A removable cover is needed for the access window over a robot's neck pivot, one on each side of the machine, so 2,000 a year. Fitters take it off for service and put the same piece back. No fastener may show.

Datum: pivot centre on the seat, x down the rail.
- Seat: R26 about the datum, straight sides at ±26, square end at x 69.7 with R13 corners. It lies 3 below the rail's face, and the sides of the recess lean outward at 20°.
- The window's edge carries four walls, 6 wide and 1.4 thick, at x 6 and 38. Their inner faces are at ±23.55 at the seat and open at 1° to ±23.69 at their lower edges, 8.15 below the seat.
- Screw heads lie 18 below the seat. A cable coupler and its clip come to 5.8 below it, within 17 of the centre line.
- The right rail's window is the mirror image of the left one.
- Load: a finger's push. Indoors.

With no visible fastener and repeated removal, the cover snaps in. It is an ABS moulding 1.5 thick, 0.4 smaller than its seat all round, and it lies 1.5 below the rail's face.

Four hooks stand under it at the walls. Each leg is 6 wide and 1.2 thick, with a 0.7 barb that catches 8 below the seat. Going in, a leg bends by 0.65, a strain of 1.5 x 1.2 x 0.65/8² = 1.8 %, which ABS stands for occasional service only where the root is rounded. A sharp corner at least doubles the strain there, to about 3.7 %, and repeated removal can crack the legs. Each root therefore has a radius of 0.5 on the leg's two broad faces. The rail's designer is asked for a chamfer of 0.6, 8 long, on the window's edge above each wall, since the leg stands only 0.05 from it and the cover can shift by 0.4 along the rail. Without that chamfer the rounded roots hold the cover about 0.3 off its seat. A shorter leg would strain more. The tips end 10.8 below the seat, well above the screw heads.

The back of each barb slopes at 45°, so a blade under the edge lifts the cover without breaking a hook. The cover lies flat on its seat, though, and no blade gets under a square edge. Both long edges therefore have a chamfer of 1 x 1 on the underside, 12 long, at x 22, midway between the hooks. At the chamfer's upper edge the gap to the recess is 0.4 + 1 x tan 20° = 0.76, so a blade 0.5 thick goes in.

Outline, hooks and chamfers are symmetrical about the x axis. The same piece therefore fits the mirrored window, and one mould makes all 2,000. Two slides form the barbs.

The part in build123d (millimetres):

```python
"""Rail inset."""

from math import atan2, cos, degrees, dist, radians, sin
from build123d import *

DRAFT = 1
SNAP_W = 6
SNAP_T = 1.2
SNAP_L = 8
SNAP_BARB = 0.7
SNAP_NOSE = 2.8
SNAP_ROOT = 0.5  # a sharp root would crack; the window's edge needs a chamfer of 0.6 to clear this radius
ARCH_CENTRE, ARCH_MID = (136, 130), 60  # places on the arch: radius, degrees forward of upright
FOLD = (113, 484)  # y and z of the fold axis
RAIL_R = dist(ARCH_CENTRE, FOLD)
RAIL_HEAD = degrees(atan2(ARCH_CENTRE[0] - FOLD[0], FOLD[1] - ARCH_CENTRE[1]))
INSET_HALF = 26
INSET_END = 15
INSET_T = 1.5
INSET_GAP = 0.4
INSET_HOOK_X, INSET_HOOK_Y = (6, 38), 23.5  # the inset shuts a window over the pivot hub and the loom's coupler
BLADE_X, BLADE_W, BLADE_DEEP = 22, 12, 1  # a chamfer under each long edge lets a blade in


def polar(r, angle, about=(0, 0)):
    return (about[0] + r * cos(radians(angle)), about[1] + r * sin(radians(angle)))


def arch(r, angle):
    return polar(r, 90 + angle - ARCH_MID)


FOLD_ON_ARCH = arch(RAIL_R, RAIL_HEAD)


def prism(outline, z0, z1, edge=0, draft=DRAFT):
    """A drafted block that narrows from z0 to z1, with its far edge rounded."""
    with BuildPart() as block:
        with BuildSketch(Plane.XY.offset(z0)):
            add(outline)
        extrude(amount=abs(z1 - z0), taper=draft)
        if edge:
            fillet(block.faces().sort_by(Axis.Z)[-1].edges(), edge)
        if z1 < z0:
            mirror(about=Plane.XY.offset(z0), mode=Mode.REPLACE)
    return block.part


def rounded(w, h, r, at=(0, 0), angle=0):
    with BuildSketch() as sketch:
        with Locations(at):
            RectangleRounded(w, h, r, rotation=angle) if r else Rectangle(w, h, rotation=angle)
    return sketch.sketch


def across(profile, width):
    """A side view drawn out across x."""
    with BuildPart() as part:
        with BuildSketch(Plane.YZ):
            add(profile)
        extrude(amount=width / 2, both=True)
    return part.part


def snap_hook():
    """A leg under a cover, with its barb toward +y. The barb's back slopes, so that a blade lifts the cover unharmed."""
    crest, tip = -SNAP_L - SNAP_BARB, -SNAP_L - SNAP_NOSE
    under = 0.01  # the root is rounded against a strip this far up in the cover, so that the radius ends in a clean edge
    with BuildSketch() as side:
        Polygon((0, under), (2, under), (2, 1), (-4, 1), (-4, under), (-SNAP_T, under),
                (0.2 - SNAP_T, tip), (-0.2, tip), (SNAP_BARB, crest), (0, -SNAP_L), align=None)
        fillet(side.vertices().sort_by_distance((-SNAP_T / 2, 0, 0))[:2], SNAP_ROOT)
    with BuildPart() as hook:
        add(across(side.sketch, SNAP_W + 1))
        add(prism(rounded(SNAP_W, 10, 0), 0, tip - 1), mode=Mode.INTERSECT)
    return hook.part


INSET_L = dist(FOLD_ON_ARCH, arch(RAIL_R, INSET_END))
INSET_HOOKS = [Location((x, side * INSET_HOOK_Y), 90 - 90 * side) for side in (1, -1) for x in INSET_HOOK_X]


def inset_outline(grow=0):
    """About the fold axis, with x down the rail."""
    with BuildSketch() as outline:
        Circle(INSET_HALF + grow)
        Rectangle(INSET_L + grow, 2 * (INSET_HALF + grow), align=(Align.MIN, Align.CENTER))
        fillet(outline.vertices().group_by(Axis.X)[-1], 13 + grow)
    return outline.sketch


def blade_chamfers():
    """Cut under both long edges, midway between the hooks."""
    edge = INSET_HALF - INSET_GAP
    with BuildSketch() as side:
        Polygon((edge - BLADE_DEEP - 1, -1), (edge + 1, -1), (edge + 1, BLADE_DEEP + 1), align=None)
        mirror(about=Plane.YZ)
    return Pos(BLADE_X, 0, 0) * across(side.sketch, BLADE_W)


outline = inset_outline(-INSET_GAP)
t = INSET_T
places = INSET_HOOKS

with BuildPart() as cover:
    extrude(outline, amount=t, dir=(0, 0, 1))
    add([place * snap_hook() for place in places])
    add(blade_chamfers(), mode=Mode.SUBTRACT)

result = cover.part
```
